The pinion sits on a small gearmotor's output and turns two gears, one above and one below. Datum: the shoulder on the output.

- Output: 5.4 mm round with flats 3.7 mm apart, 8 mm long from the shoulder. The pinion is pushed on by a child's two thumbs, stops at the shoulder and must stay on.
- Gears: acetal, 36 teeth, module 1, 20 degrees, profile shift -0.3, 24 mm away, lying from 0.7 to 5.7 mm. They can move 0.25 mm endways.
- Ratio 3:1.
- Torque 0.08 N m stalled; 200 rpm; no grease.
- Dry classrooms. One in each robot, 4,000 a year.

The ratio gives 12 teeth. At 20 degrees so few would be undercut without a profile shift of about 0.3, so the pinion has +0.3, which also matches the gears at 24 mm. PA6 is chosen because it runs dry against acetal better than acetal on itself, and moulding forms teeth and bore in one shot.

A hub of 8.5 mm seats on the shoulder and holds the teeth 0.7 mm off it, level with the gears' near faces. The teeth are 6 mm wide, 1 mm more than the gears, on the free side.

The bore is 5.5 mm with flats 3.8 mm apart and slides on the output. At the outer end, which goes on last, four short ribs stand 3.5 mm apart and two narrow lands centre the pinion. They grip over only 0.6 mm, to keep the push within the force of two thumbs. Between bore and tooth roots 2.1 mm of wall remains.

The model, in FreeCAD:

```python
"""Pinion. z runs toward the gearmotor, from the outer face at 0 to the output's shoulder at 6.7."""

import math
import FreeCAD as App
import Part
from FreeCAD import Vector

TIGHT = 0.2  # the ribs on the bore's flats stand this much too close and crush
BORE_PLAY = 0.1  # a gear's bore slides on its shaft, and only its short ribs and lands grip, so that two thumbs push it home
ROUND_TIGHT, LAND_ARC = 0.04, 10  # a narrow land on each round side of a gear's bore centres it
RIB_R = 0.3
RIB_LENGTH, RIB_RAMP = 0.6, 1
MODULE = 1
PRESSURE_ANGLE = 20
PINION_TEETH = 12
SHIFT = 0.3  # profile shift, plus on the pinion and minus on the gears
BACKLASH, DEDENDUM = 0.35, 1.45  # the teeth run free though the shafts shift a third of a millimetre in their holes
PINION_WIDTH = 6
GEAR_X = -9
PINION_HUB_D = 8.5  # the hub seats on the shoulder of the gearmotor's output
LEAD_IN, BORE_LEAD = 0.4, 0.6
BODY_INSIDE = 59
INNER_X = BODY_INSIDE / 2
CASE_WIDTH = 18.8
OUTPUT_D, OUTPUT_FLATS, OUTPUT_LENGTH, OUTPUT_STUB = 5.4, 3.7, 36.8, 8
MOTOR_X = -INNER_X + CASE_WIDTH / 2
OUTPUT_SHOULDER_X = MOTOR_X + OUTPUT_LENGTH / 2 - OUTPUT_STUB
FINE_PLAY = 0.1
Z_AXIS = Vector(0, 0, 1)


def two_flats(diameter, flats, z=0):
    """The outline of a round section with two flats, which lie along x."""
    r, y = diameter / 2, flats / 2
    x = math.sqrt(r**2 - y**2)
    a, b, c, d = Vector(x, -y, z), Vector(x, y, z), Vector(-x, y, z), Vector(-x, -y, z)
    return Part.Wire([
        Part.Arc(a, Vector(r, 0, z), b).toShape(),
        Part.LineSegment(b, c).toShape(),
        Part.Arc(c, Vector(-r, 0, z), d).toShape(),
        Part.LineSegment(d, a).toShape(),
    ])


def ribbed_bore(diameter, flats, length):
    """A gear's bore, with a lead-in at its upper end; at its lower end, two ramped ribs on each flat and a ramped land on each round side."""
    land = (diameter - ROUND_TIGHT) / 2
    bore = Part.Face(two_flats(diameter + BORE_PLAY, flats + BORE_PLAY)).extrude(Vector(0, 0, length))
    for x in (-diameter / 4, diameter / 4):
        for side in (-1, 1):
            y = side * ((flats - TIGHT) / 2 + RIB_R)
            bore = bore.cut(Part.makeCylinder(RIB_R, RIB_LENGTH, Vector(x, y, 0)))
            bore = bore.cut(Part.makeCone(RIB_R, 0, RIB_RAMP, Vector(x, y, RIB_LENGTH)))
    profile = Part.Face(Part.makePolygon([
        Vector(land, 0, 0),
        Vector(land + RIB_R, 0, 0),
        Vector(land + RIB_R, 0, RIB_LENGTH + RIB_RAMP),
        Vector(land, 0, RIB_LENGTH),
        Vector(land, 0, 0),
    ]))
    for side in (0, 180):
        start = profile.rotated(Vector(), Z_AXIS, side - LAND_ARC / 2)
        bore = bore.cut(start.revolve(Vector(), Z_AXIS, LAND_ARC))
    lead = Part.makeLoft([
        two_flats(diameter - LEAD_IN, flats - LEAD_IN, length - BORE_LEAD),
        two_flats(diameter + 2 * LEAD_IN, flats + 2 * LEAD_IN, length),
    ], True)
    return bore.fuse(lead).removeSplitter()


def involute(module, teeth, shift=0.0, backlash=FINE_PLAY, phase=0.0, dedendum=1.25):
    """The face of a spur gear with round roots and one tooth at the angle phase."""
    alpha = math.radians(PRESSURE_ANGLE)
    pitch = module * teeth / 2
    base, root, tip = pitch * math.cos(alpha), pitch + module * (shift - dedendum), pitch + module * (shift + 1)
    thickness = module * (math.pi / 2 + 2 * shift * math.tan(alpha)) - backlash / 2

    def half_angle(radius):
        roll = math.acos(min(base / radius, 1))
        return thickness / (2 * pitch) + math.tan(alpha) - alpha - math.tan(roll) + roll

    def at(radius, angle):
        return Vector(radius * math.cos(angle), radius * math.sin(angle), 0)

    while 2 * tip * half_angle(tip) < 0.25 * module:
        tip -= 0.02 * module
    foot, step = root + 0.35 * module, 2 * math.pi / teeth
    start = max(base, foot)
    if start - foot < 0.1 * module:
        foot = start
    radii = [start + (tip - start) * (k / 4) ** 1.5 for k in range(5)]

    def flank(middle, side):
        """The edges of one side of a tooth, from its foot to its tip."""
        curve = Part.BSplineCurve()
        curve.interpolate([at(r, middle + side * half_angle(r)) for r in radii])
        if foot < start:
            angle = middle + side * half_angle(start)
            return [Part.LineSegment(at(foot, angle), at(start, angle)).toShape(), curve.toShape()]
        return [curve.toShape()]

    edges = []
    for middle in (math.radians(phase) + k * step for k in range(teeth)):
        edges += flank(middle, -1)
        edges.append(Part.Arc(at(tip, middle - half_angle(tip)), at(tip, middle), at(tip, middle + half_angle(tip))).toShape())
        edges += reversed(flank(middle, 1))
        edges.append(Part.Arc(at(foot, middle + half_angle(start)), at(root, middle + step / 2), at(foot, middle + step - half_angle(start))).toShape())
    return Part.Face(Part.Wire(edges))


length = GEAR_X + PINION_WIDTH - OUTPUT_SHOULDER_X
pinion = involute(MODULE, PINION_TEETH, SHIFT, BACKLASH, dedendum=DEDENDUM).extrude(Vector(0, 0, PINION_WIDTH))
pinion = pinion.fuse(Part.makeCylinder(PINION_HUB_D / 2, length)).removeSplitter()
hub_foot = [
    e for e in pinion.Edges
    if isinstance(e.Curve, Part.Circle)
    and abs(e.Curve.Radius - PINION_HUB_D / 2) < 1e-4
    and abs(e.CenterOfMass.z - PINION_WIDTH) < 1e-4
]
pinion = pinion.makeFillet(LEAD_IN, hub_foot)
bore = ribbed_bore(OUTPUT_D, OUTPUT_FLATS, length)  # TT gearmotor's output, 5.4 with flats of 3.7
pinion = pinion.cut(bore.rotated(Vector(), Z_AXIS, 90))

result = pinion
Part.show(result)
```
